Design the diagonal that stops a loaded pallet rack from leaning along its aisle; 2,400 are needed a year. It joins two pads on neighbouring posts, each with an M10 thread. From the lower thread, the upper one lies 1,406 mm along the rack and 1,300 mm higher, and both pad faces lie in one upright plane. With 96 t of pallets leaning 1 in 200, shared by two braced bays, each brace takes 3.2 kN, as a pull or a push. It is fitted on site in a dry hall, and may stand out 60 mm from the pads.

Because the load can push as well as pull, buckling decides the section. The threads are √(1,406² + 1,300²) = 1,915 mm apart.

I take rolled angle 50 x 50 x 4 in S235. About its weakest axis it has 37,500 mm⁴, so it buckles at π²EI/L² = 21 kN, against 3.2. That leaves room for the load entering through one leg. A flat strip would carry the pull but not the push.

Angle needs only sawing and two drilled holes. They are 11 mm for M10, and lie 30 mm from the heel, so a socket clears the standing leg. The bar runs 20 mm past each hole, 1,955 mm in all. The standing leg reaches 50 mm from the pads, inside the 60 allowed.

CAD program (FreeCAD, mm):

```python
"""Back brace."""

import math
import FreeCAD as App
import Part
from FreeCAD import Vector

LEVEL_PITCH = 1450
CLEAR = {3: 3.4, 4: 4.5, 5: 5.5, 6: 6.6, 8: 9, 10: 11, 12: 13.5, 16: 17.5, 20: 22}
BAY = 1450
LEVELS = [780] + [1730 + k * LEVEL_PITCH for k in range(5)]  # the tops of the load rails
LOAD_ARM_H = 60
LOAD_ARM_Z = [z - LOAD_ARM_H / 2 for z in LEVELS]
PAD_BOLT = 22
ANGLE, ANGLE_T, ANGLE_GAUGE, ANGLE_END = 50, 4, 30, 20
BACK_TIE_Z = LOAD_ARM_Z[1:]
BRACE_OFFSET = 75
AFT = Vector(0, 1, 0)


def angle_section(w, h, t, z):
    points = [(0, 0), (w, 0), (w, t), (t, t), (t, h), (0, h), (0, 0)]
    return Part.Face(Part.makePolygon([Vector(x, y, z) for x, y in points]))


def drilled_angle(w, h, t, z0, z1, d, places):
    """A sawn length of rolled angle, with holes through the leg that lies on y = 0."""
    angle = angle_section(w, h, t, z0).extrude(Vector(0, 0, z1 - z0))
    return angle.cut([Part.makeCylinder(d / 2, t, place, -AFT) for place in places])


def angle_bolts(*spots):
    return [Vector(ANGLE_GAUGE, ANGLE_T, z) for z in spots]


BRACE_RUN = BAY - 2 * PAD_BOLT
BACK_BRACE_Z = [(z - LEVEL_PITCH + BRACE_OFFSET, z - BRACE_OFFSET) for z in BACK_TIE_Z]
low, high = BACK_BRACE_Z[0]
places = angle_bolts(0, math.hypot(BRACE_RUN, high - low))

result = drilled_angle(ANGLE, ANGLE, ANGLE_T, -ANGLE_END, places[-1].z + ANGLE_END, CLEAR[10], places)
Part.show(result)
```
